The carriage of a gantry printer hangs on two level rails at the front of a welded bridge. Each rail is 2,500 mm long and rests on two of these parts, end to end. Positions count from the part's middle and the rail's centreline.

- Bridge wall: vertical, 8 mm steel plate.
- Rail: 23 mm wide, with M6 screws every 60 mm from −600 to +600 mm. They reach 7 mm past the rail's foot.
- The middles of the two parts are 1,260 mm apart.
- The carriage's blocks, 70 mm wide, pass 5.5 mm in front of the rail's foot.
- The rail's foot may stand 8 to 15 mm off the wall.
- Load for each rail: 1,055 N down, and up to 1,300 N pulling it off the wall.
- Both lengths must form one straight seat.
- Make 48 a year.

An 8 mm wall that has been welded is neither flat nor thick enough to mill, so the rail needs a raised strip of its own. I saw it from S235 flat bar, weld it to the wall, and mill and tap it after stress relief. Both lengths are then cut in line.

The finished strip is 35 mm wide and 10 mm thick, which takes the screws' 7 mm with some thread to spare. At 1,240 mm long it leaves 20 mm to its neighbour, so the two never meet and the welds have room.

The weight acts along the rail's side. Tight screws hold it by friction: with 9 kN of preload and a friction of 0.15, one M6 grips with 1,350 N, and the rail has 42. But screws in clearance holes don't set the rail straight. A shoulder 6 mm wide along the lower edge does, and backs them up against knocks. It is 3 mm high, which keeps it 2.5 mm clear of the passing blocks.

The model, in CadQuery:

```python
"""X seat. The rail rests on the shoulder along its lower edge."""

import cadquery as cq

RAIL = {30: dict(w=28, h=26, pitch=80, m=8, sink=12), 25: dict(w=23, h=22, pitch=60, m=6, sink=9)}
SHOULDER = 3
X_SEAT = (35, 10)
X_SEAT_L = 1240

w, t = X_SEAT
pitch = RAIL[25]["pitch"]
shoulder_w = (w - RAIL[25]["w"]) / 2

shoulder = (
    cq.Workplane("XY", origin=(0, -w / 2, t))
    .box(X_SEAT_L, shoulder_w, SHOULDER, centered=(True, False, False))
)

result = (
    cq.Workplane("XY")
    .box(X_SEAT_L, w, t, centered=(True, True, False))
    .faces(">Z")
    .workplane()
    .rarray(pitch, 1, X_SEAT_L // pitch + 1, 1)
    .hole(6)
    .union(shoulder)
)
```
